For a small centrifugal pump in a crop sprayer: the wet housing between a bought motor and the hoses.

Datum: the motor's flange face; depth runs away from the motor.
- Motor: spigot 47.6 mm across and 6 mm long, with a 44 × 2 mm O-ring at 3 mm depth in a groove 44.7 mm across; four M3 threads on a 62 mm circle, at 45° to the outlet.
- Impeller: 41 mm across, from 7 to 19 mm deep.
- Inlet: on the axis. It plugs into a socket 12 mm deep, 20.4 mm across at the mouth and 20.15 mm at the floor, with a 20 × 2 mm O-ring at 38 mm depth in a groove 23.3 mm across; end at 44 mm.
- Outlet: square to the axis, 12 mm deep. A hose connector with a 6.5 mm long M10 × 1 thread seals on a face 33 mm from the axis.
- Duty: 8 L/min at 1.5 bar; pesticide and liquid fertiliser.
- 60,000 a year.

PP resists the liquids, and 30% glass keeps the O-ring bores round and gives the outlet a firm thread. The part is moulded; a slide cores the outlet to 8.4 mm, which is then drilled to 9 mm and tapped.

The chamber is plain and round, 48 mm across behind its mouth and 20 mm deep. That leaves 1 mm before the vanes and about 3.5 mm round the rim. A spiral would pump more efficiently; the round bore also seals on the motor's spigot. The 3 mm side wall sees only 0.15 × 24 / 3 = 1.2 MPa. The flat end, 2.5 mm thick, bends and sees more: about 1.25 × 0.15 × (23.7 / 2.5)² = 17 MPa if its rim is free to turn, still well under the 70 MPa or so at which this PP breaks.

The inlet tube tapers from 20.5 to 20 mm outside, which draws from the mould and enters its socket easily. Its bore of about 15 mm keeps suction flow below 0.8 m/s.

Both O-rings need a lead-in: the motor's stands out to about 48.7 mm, more than a plain 48 mm mouth, and the socket's stands in to about 19.3 mm, less than a plain 20 mm tube end. A sharp edge there can cut either, and pesticide leaks. So the mouth has a cone that opens to 49 mm and the tube's end one that narrows to 19 mm, each 1.4 mm long and with rounded edges. The mouth's cone ends short of the motor's ring, which seals on the round bore at 3 mm depth.

At the outlet the chamber has a flat 23 mm from the axis. With the 15 mm boss it gives the thread 10 mm of solid length, against the connector's 6.5 mm. Four 4 mm thick lugs take the M3 screws.

The part in CadQuery (millimetres):

```python
"""Pump volute. The motor's flange face is z = 0, depth runs along -z, and the outlet points to +x."""

from math import cos, radians, sin
import cadquery as cq

DRAFT = 1


def polar(r, angle):
    return r * cos(radians(angle)), r * sin(radians(angle))


def round_edge(body, edge_radius, r):
    """Fillets the circular edge that has the given radius."""
    return body.edges("%CIRCLE").filter(lambda e: abs(e.radius() - edge_radius) < 1e-4).fillet(r)


def turned(profile):
    """A body of revolution through corners (radius, height) or (radius, height, fillet)."""
    body = cq.Workplane("XZ").polyline([p[:2] for p in profile]).close().revolve(360, (0, 0, 0), (0, 1, 0))
    for p in profile:
        if len(p) > 2:
            body = round_edge(body, p[0], p[2])
    return body


CLEAR = {3: 3.4, 4: 4.5, 5: 5.5, 6: 6.6}
PUMP_SCREWS = [polar(31, a) for a in (45, 135, 225, 315)]
PUMP_OUTLET = (52, 0, -12)
PUMP_INLET = -44
PORT_AT = (33, *PUMP_OUTLET[1:])
PORT_THREAD = 10
PORT_DEPTH = 13
LEAD_IN = 1.4  # length of the cones that ease the O-rings over the mouth and the tube's end


def make_pump_volute():
    volute = turned([(0, 0), (27, 0), (26.6, -22.5, 3), (10.25, -22.5, 1), (10, PUMP_INLET + LEAD_IN, 1), (9.5, PUMP_INLET, 0.5), (0, PUMP_INLET)])
    volute = volute.union(cq.Workplane("XY").pushPoints(PUMP_SCREWS).circle(11 / 2).extrude(-4, taper=2))
    volute = volute.union(cq.Workplane("YZ", origin=PORT_AT).circle(15 / 2).extrude(-PORT_DEPTH))

    cavity = turned([(0, 0), (24.5, 0), (24, -LEAD_IN, 1), (23.7, -20, 1), (7.7, -20), (7.4, PUMP_INLET), (0, PUMP_INLET)])
    port_wall = cq.Workplane("XY", origin=(26.5, 0, -21)).rect(7, 60).extrude(14.5, taper=DRAFT)
    volute = volute.cut(cavity.cut(port_wall))
    volute = round_edge(volute, 24.5, 0.5)  # the mouth's edge

    volute = volute.cut(cq.Workplane("YZ", origin=PORT_AT).circle(PORT_THREAD / 2).extrude(-PORT_DEPTH))
    return volute.cut(cq.Workplane("XY").pushPoints(PUMP_SCREWS).circle(CLEAR[3] / 2).extrude(-4))


result = make_pump_volute()
```
